Each end of a hand-cranked vertical slide needs a piece that holds the guide rail and the lead screw's bearing, and stops the carriage, whose plate runs 18 to 24 mm in front of the rail's back. From the middle of that back, the rail is 70 mm wide with two 10 mm round tracks at x = ±37, y = 9, each with an M5 thread in its end; the screw's 6 mm journal runs at y = 11 in a bush with an 8 mm seat 6 mm long and a 12 mm flange. The lower piece is bolted from behind by two M6 screws 94 mm apart and takes 5 N m from a push at the top, the upper one takes an M6 clamping screw from behind onto the journal, and either may carry 36 N along the screw; two are needed a year.

Rail and bush must share one position, so I mill a rail pocket and the bush seat in one set-up from 6061-T6. One design serves both ends; the clamping thread stays empty in the lower block.

The block is 108 x 29 x 22 mm. The 29 mm depth puts solid metal in the path of the carriage plate. The height holds an 8 mm deep pocket, the 6 mm bush seat, and below it the M6 cross thread, centred 5 mm from the outer face.

The pocket has 0.2 mm of play round the rail. M4 set screws from both ends take it up against the tracks, and M5 screws from the outer face, with sunk heads, pull the rail to the pocket's floor.

The rear M6 threads are 15 mm deep at mid-height. The 5 N m gives about 5000 / 11 / 2 = 230 N in each screw.

CAD program (CadQuery, mm):

```python
"""End block."""

import cadquery as cq

PITCH = {2.5: 0.45, 3: 0.5, 4: 0.7, 5: 0.8, 6: 1.0}  # ISO 261 coarse
CLEAR = {2.5: 2.9, 3: 3.4, 4: 4.5, 5: 5.5, 6: 6.6}  # ISO 273 medium
SINK = {3: (6, 3.2), 4: (8, 4.2), 5: (10, 5.4)}  # counterbores for ISO 4762: diameter, depth
TAP_DEPTH = {2.5: 10, 3: 9, 4: 10.5, 5: 13, 6: 15}
LEAD_IN = 0.5
BLOCK_W, BLOCK_D, BLOCK_H, TRACK_SCREW_Z = 108, 29, 22, 18
BLOCK_POCKET = 8
BOLT_SPAN = 94
TRACK_D, TRACK_SPAN, TRACK_Y, RAIL_BACK = 10, 74, 9, 70
RAIL_PLAY = 0.2
LEAD_Y = 11
BUSH_D = 8
BUSH_RECESS = 14
LOCK_Z = 5
LOCK_D = 6

pocket = (
    cq.Workplane("XY", origin=(0, 0, BLOCK_H - BLOCK_POCKET))
    .rect(RAIL_BACK + 2 * RAIL_PLAY, TRACK_Y, centered=(True, False))
    .extrude(BLOCK_POCKET)
    .pushPoints([(s * TRACK_SPAN / 2, TRACK_Y) for s in (-1, 1)])
    .circle(TRACK_D / 2 + RAIL_PLAY)
    .extrude(BLOCK_POCKET)
    .pushPoints([(0, LEAD_Y)])
    .circle(BUSH_RECESS / 2)
    .extrude(BLOCK_POCKET)
)

bolts = [(s * BOLT_SPAN / 2, BLOCK_H / 2) for s in (-1, 1)]

block = (
    cq.Workplane("XY")
    .box(BLOCK_W, BLOCK_D, BLOCK_H, centered=(True, False, False))
    .cut(pocket)
    .copyWorkplane(cq.Workplane("XY", origin=(0, 0, BLOCK_H - BLOCK_POCKET)))
    .pushPoints([(0, LEAD_Y)])
    .cskHole(BUSH_D, BUSH_D + 2 * LEAD_IN, 90)
    .faces("<Z")
    .workplane(origin=(0, 0, 0))
    .pushPoints([(s * TRACK_SPAN / 2, -TRACK_Y) for s in (-1, 1)])
    .cboreHole(CLEAR[5], *SINK[5])
    # blind threads, with the tap drill three pitches deeper
    .faces("<Y")
    .workplane(origin=(0, 0, 0))
    .pushPoints(bolts)
    .hole(6, TAP_DEPTH[6])
    .pushPoints(bolts)
    .hole(6 - PITCH[6], TAP_DEPTH[6] + 3 * PITCH[6])
    # M6 for the lock screw; it stays empty in the lower block
    .pushPoints([(0, LOCK_Z)])
    .hole(LOCK_D, LEAD_Y)
)
for side in ("<X", ">X"):  # M4 for the set screws on the tracks
    block = (
        block.faces(side)
        .workplane(origin=(0, TRACK_Y, TRACK_SCREW_Z))
        .hole(4, (BLOCK_W - TRACK_SPAN) / 2)
    )

result = block
```
